A screen printer's flood blade, which spreads ink back over the mesh, needs a holder that swings with it from 5 to 25° about a level axis. With that axis and the blade's middle as datum, two pins with 12 mm shanks, 21 mm long, come down at ±60.5 mm along the axis, and the carrier's two stop slopes meet a flat surface 18 mm below it. The blade is a 1.5 mm sheet, 176 mm long, whose top edge lies 48 mm below the axis and whose M5 screws sit 58 mm below, at ±36 mm. It must lie 8 mm to the side away from the squeegee, which swings on a parallel axis 44 mm off. Allow 110 N of drag at the blade's edge, 105 mm below the axis. Ink and solvent are wiped off daily. One per machine, 60 a year.

Everything but the holes is one constant section, so I extrude it in 6063-T6, saw it to 168 mm and drill it. Ink and solvent wipe off the bare aluminium.

The upper part is a block 18 mm thick and 30 mm high. Its flat top, 18 mm below the axis, meets the stop slopes. The pins are pressed into 12 mm bores, 23 mm deep, so their shanks seat fully; the thinner wall beside them is 2 mm.

Below the block a 5.5 mm tongue carries the blade on its back, 8 mm from the axis. That sets the blade on the side away from the squeegee. At the tongue's root the drag gives 110 × 57 = 6.3 N·m over 847 mm³, or 7 MPa.

The tongue has five M5 holes at 36 mm pitch, of which this blade uses two. There are also M5 holes in the block's middle and in both ends.

The model, in FreeCAD:

```python
"""Flood holder."""

import FreeCAD as App
import Part
from FreeCAD import Vector

UP = Vector(0, 0, 1)
RIGHT = Vector(1, 0, 0)
BACK = Vector(0, 1, 0)
BOTH = (-1, 1)
CARRIER_L = 112
EYE_W = 9
EYE_SHANK_D, EYE_SHANK_L = 12, 21
HOLDER_L = 168
HOLDER_SIDES = (-10, 8)
HOLDER_FACE = 6
HOLDER_TOP = -18
HOLDER_STEP = -48
HOLDER_SCREWS, HOLDER_MIDDLE_SCREW, HOLDER_END_HOLE = [(y, -58) for y in range(-72, 73, 36)], (0, -38), (-1, -32)
SQUEEGEE_T = 9
SQUEEGEE_SQUEEZE = 0.5
HOLDER_REBATE = HOLDER_FACE - SQUEEGEE_T + SQUEEGEE_SQUEEZE
FLOOD_FOOT = -66
HOLDER_BACK = -8

left, right = HOLDER_SIDES

corners = [(left, HOLDER_TOP), (left, HOLDER_STEP), (HOLDER_BACK, HOLDER_STEP), (HOLDER_BACK, FLOOD_FOOT),
           (HOLDER_REBATE, FLOOD_FOOT), (HOLDER_REBATE, HOLDER_STEP), (right, HOLDER_STEP), (right, HOLDER_TOP)]
points = [Vector(x, -HOLDER_L / 2, z) for x, z in corners]
holder = Part.Face(Part.makePolygon(points + points[:1])).extrude(BACK * HOLDER_L)

# Round the long outer edges
rounded = [Vector(x, 0, z) for x, z in [(left, HOLDER_TOP), (left, HOLDER_STEP), (HOLDER_BACK, FLOOD_FOOT),
                                        (right, HOLDER_STEP), (right, HOLDER_TOP)]]
edges = [e for e in holder.Edges if any(e.CenterOfMass.distanceToPoint(m) < 1e-4 for m in rounded)]
holder = holder.makeFillet(1, edges)

holes = [Part.makeCylinder(5 / 2, right - left, Vector(left, y, z), RIGHT)
         for y, z in HOLDER_SCREWS + [HOLDER_MIDDLE_SCREW]]  # M5
for s in BOTH:
    x, z = HOLDER_END_HOLE
    holes.append(Part.makeCylinder(5 / 2, 12, Vector(x, s * HOLDER_L / 2, z), BACK * -s))  # M5
    holes.append(Part.makeCylinder(EYE_SHANK_D / 2, EYE_SHANK_L + 2,
                                   Vector(0, s * (CARRIER_L / 2 + EYE_W / 2), HOLDER_TOP), UP * -1))  # H7 for the eye pins

result = holder.cut(holes)
Part.show(result)
```
